Rows of three equal idlers carry the drive of a toy rover from a central pinion out to each wheel output, and a rover has four such rows, so 600,000 idlers are needed a year. Each turns on a fixed 1.5 mm steel pin between walls 3.1 mm apart; all teeth are module 0.5, with the 10-tooth pinion at 8.65 mm from the first idler, the idlers 12 mm apart, and a 40-tooth gear at 16 mm from the last. When a wheel is held, the teeth carry up to 15 N; the gears are greased once for life.

The 12 mm spacing settles the gear: 24 teeth of module 0.5, with no profile shift. At this number it has to be one simple moulding, and acetal on a steel pin needs no bush.

The teeth are 2.3 mm wide. A hub of 4 mm diameter stands out to 2.9 mm, so only the hub touches the walls, with 0.2 mm of end play, and the teeth don't scrape.

An idler's pin feels the push of both meshes, about 30 N here. Over the 2.3 mm of bore between lead-in and groove that is 30 / (1.5 × 2.3) = 8.7 MPa, and only while a wheel is held.

The bore is 1.6 mm, which gives 0.1 mm of play, and has a 0.3 mm lead-in at one end. Across the other end runs a groove 1.2 mm wide. It stores grease, and the gate's scar lies below the thrust face.

The model, in CadQuery:

```python
"""Transfer gear."""

import math
import cadquery as cq

PITCH = 8
MODULE = 0.5
TRANSFER_TEETH = 24
BACKLASH = 0.1
PRESSURE = 20
HUB_R = 2
TRANSFER_FACE = 2.3
TRANSFER_L = 2.9
GATE_GROOVE_W, GATE_GROOVE = 1.2, 0.3  # across a gear's thrust face: it holds grease, and sinks the gate's scar
CHAMFER = 0.3
GEAR_PIN_D = 1.5
GEAR_PLAY = 0.1


def teeth(count, module):
    """An involute spur gear's outline, with a tooth on +x."""
    pressure, pitch = math.radians(PRESSURE), module * count / 2
    base, root, tip = pitch * math.cos(pressure), pitch - module * 1.25, pitch + module
    middle = (base + tip) / 2

    def involute(angle):
        return math.tan(angle) - angle

    def point(r, k, side):
        half = (math.pi / 2 - BACKLASH) / count + involute(pressure) - involute(math.acos(base / max(r, base)))
        a = 2 * math.pi * k / count + side * half
        return r * math.cos(a), r * math.sin(a)

    outline = cq.Workplane("XY").moveTo(*point(root, -1, 1))
    for k in range(count):
        outline = (
            outline.lineTo(*point(root, k, -1))
            .lineTo(*point(base, k, -1))
            .threePointArc(point(middle, k, -1), point(tip, k, -1))
            .lineTo(*point(tip, k, 1))
            .threePointArc(point(middle, k, 1), point(base, k, 1))
            .lineTo(*point(root, k, 1))
        )
    return outline.close()


def gate_groove(z):
    return cq.Workplane("XY", origin=(0, 0, z - GATE_GROOVE)).box(
        PITCH, GATE_GROOVE_W, GATE_GROOVE, centered=(True, True, False)
    )


def make_transfer_gear():
    bore = GEAR_PIN_D + GEAR_PLAY
    return (
        teeth(TRANSFER_TEETH, MODULE)
        .extrude(TRANSFER_FACE / 2, both=True)
        .union(cq.Workplane("XY").cylinder(TRANSFER_L, HUB_R))
        # A hole along z with a lead-in at its mouth.
        .faces("<Z")
        .workplane()
        .cskHole(bore, bore + 2 * CHAMFER, 90)
        .cut(gate_groove(TRANSFER_L / 2))
    )


result = make_transfer_gear()
```
